This is the drive axle of a light two-wheeled toy. It turns both wheels, and a faster gear also spins on it. Positions are from the toy's middle.

- A plastic gear is moulded onto it from 0.4 to 3.45 mm and must not slip.
- A loose gear with a round 2.28 mm bore runs on it from 3.7 to 9.2 mm.
- On each side a plastic bush starts at 9.45 mm. Its hexagon socket is 2.05 mm across flats, has small crush ribs and ends at 16.8 mm.
- Torque up to 4.1 mN m.
- Bending up to 200 N mm between the bushes, when a child leans on the toy.
- Dry use, handled by children.
- 200,000 a year.

One section has to be a key for three pieces and a journal for a fourth. A hexagon 2 mm across flats does the first job. Its corners are rounded to a 2.2 mm circle, so the loose gear runs on six smooth lands with 0.08 mm of play. Sharp corners would stand at 2.31 mm and not enter the bore.

Bending sets the material. The section modulus is about 0.85 mm³, so 200 N mm gives 235 MPa. Cold-worked C45 stands that; a plastic axle would not.

The bar is the same all along and 33.6 mm long, to fill both sockets. Wire pushed through a hexagon die gets its flats and round corners in one stroke, with no machining. A 0.2 mm chamfer at each end leads it into the bushes. Tumbling and thin nickel plating keep the journal smooth and free of rust.

CAD program (build123d, mm):

```python
"""Axle. Cold-formed hexagon, 2 across flats."""

import math
from build123d import *

HOLE = 3.6
SLIP = 0.05  # a pin is this much smaller than its hole
LEAD = 0.2  # chamfer at each end of the axle
TIP = 0.4  # chamfer at a pin's end
PIN = HOLE - SLIP
HEX = 2  # across flats
HEX_ROUND = 2.2  # over its round corners, which are the loose gear's journal
AXLE_HALF = 16.8


def polygon(*points):
    """A face through the corners, given either way round."""
    turn = sum(a[0] * b[1] - a[1] * b[0] for a, b in zip(points, points[1:] + points[:1]))
    return Face(Wire.make_polygon(points if turn > 0 else points[::-1]))


def turned(*profile):
    """A round body through (radius, z) corners, closed along the z axis."""
    return Solid.revolve(Plane.XZ * polygon((0, profile[0][1]), *profile, (0, profile[-1][1])), 360, Axis.Z)


def pin_end(z0, z1, d=PIN, tip=TIP):
    """Corners of a pin from its root at z0 to its chamfered tip at z1."""
    return [(d / 2, z0), (d / 2, z1 - math.copysign(tip, z1 - z0)), (d / 2 - tip, z1)]


def axle_profile():
    """Corners of the round that the axle's edges lie on, with a lead-in at each end."""
    return [*pin_end(0, -AXLE_HALF, HEX_ROUND, LEAD)[:0:-1], *pin_end(0, AXLE_HALF, HEX_ROUND, LEAD)[1:]]


with BuildPart() as axle:
    with BuildSketch():
        RegularPolygon(HEX / 2, 6, major_radius=False)
    extrude(amount=AXLE_HALF, both=True)
    add(turned(*axle_profile()), mode=Mode.INTERSECT)

result = axle.part
```
